The rear solar deck of a desert rover stands above its suspension towers. Design the upright that lifts it; one stands on each of two towers.

- Datum: a line across the tower's rear face, z = 0, with y from the middle.
- On the tower: two kit friction pins at y = ±8, z = 0, and two M4 bolts at y = ±24, z = 8.
- On the opposite face, a deck bracket with two M4 bolts at y = ±24, z = 32.
- The deck's underside is at z = 48.
- The deck's weight acts 14 mm outside the bracket's face; on a hard landing it reaches 50 N per riser.
- Wherever material allows, 4.8 mm holes at 8 mm pitch, for kit parts with 16 mm friction pins.
- Outdoors, 0 to 50 °C.

All the fixings fall on an 8 mm grid, so I draw a rectangular frame of kit beam, seven holes wide and five high: 55.6 x 39.6 mm and 8 mm thick, the depth the pins need. The load runs down the two sides, so the middle is left open.

The two pins locate the riser on the tower, and the bolts carry the load. Four holes are therefore plain 4.4 mm clearance for M4; the other 16 are kit holes with recesses for the pin's collar and lip.

The deck's 50 N acts 18 mm from the frame's middle plane, a moment of 900 N mm on both sides together. At the recessed holes that gives about 20 MPa, under half of what printed nylon stands.

It is printed in PA12, since a pair pays for no tool. The two holes for the locating pins are reamed.

The model, in FreeCAD:

```python
"""Deck riser."""

import FreeCAD as App
import Part
from FreeCAD import Vector

PITCH, BEAM_W, BEAM_T = 8, 7.6, 8
BEAM_R = BEAM_W / 2
PIN_HOLE, PIN_RECESS, PIN_RECESS_DEPTH = 4.8, 6, 1  # the two holes for the locating pins are reamed
SHOCK_Z = 183
CROWN_Z = 191
M4_CLEAR = 4.4
RISER_Z = 215
RISER_Y = 24
EX = Vector(1, 0, 0)


def both(size):
    return -size, size


def steps(first, last):
    """Hole positions along a beam."""
    return range(first, last + 1, PITCH)


def rods(d, span, spots):
    return [Part.makeCylinder(d / 2, span[1] - span[0], Vector(span[0], y, z), EX) for y, z in spots]


def panel(length, width, radius, at):
    y, z = at
    box = Part.makeBox(BEAM_T, length, width, Vector(-BEAM_T / 2, y - length / 2, z - width / 2))
    corners = [e for e in box.Edges if e.BoundBox.XLength > BEAM_T / 2]
    return box.makeFillet(radius, corners)


def pin_holes(spots):
    """Beam holes, recessed at both faces for a pin's collar and lip."""
    face = BEAM_T / 2
    return (
        rods(PIN_HOLE, both(face), spots)
        + rods(PIN_RECESS, (-face, -face + PIN_RECESS_DEPTH), spots)
        + rods(PIN_RECESS, (face - PIN_RECESS_DEPTH, face), spots)
    )


def make_deck_riser():
    """A rectangular beam frame, seven holes by five.
    x = 0 is its middle plane, 4 mm behind the tower's rear face; y and z run from the brief's datum."""
    height = RISER_Z - SHOCK_Z
    bolts = [(y, z) for y in both(RISER_Y) for z in (CROWN_Z - SHOCK_Z, height)]
    pins = [
        (y, z)
        for y in steps(-RISER_Y, RISER_Y)
        for z in steps(0, height)
        if (abs(y) == RISER_Y or z in (0, height)) and (y, z) not in bolts
    ]
    riser = panel(2 * RISER_Y + BEAM_W, height + BEAM_W, BEAM_R, (0, height / 2))
    riser = riser.cut(panel(2 * RISER_Y - BEAM_W, height - BEAM_W, 1, (0, height / 2)))
    riser = riser.cut(pin_holes(pins))
    return riser.cut(rods(M4_CLEAR, both(BEAM_T / 2), bolts))


result = make_deck_riser()
Part.show(result)
```
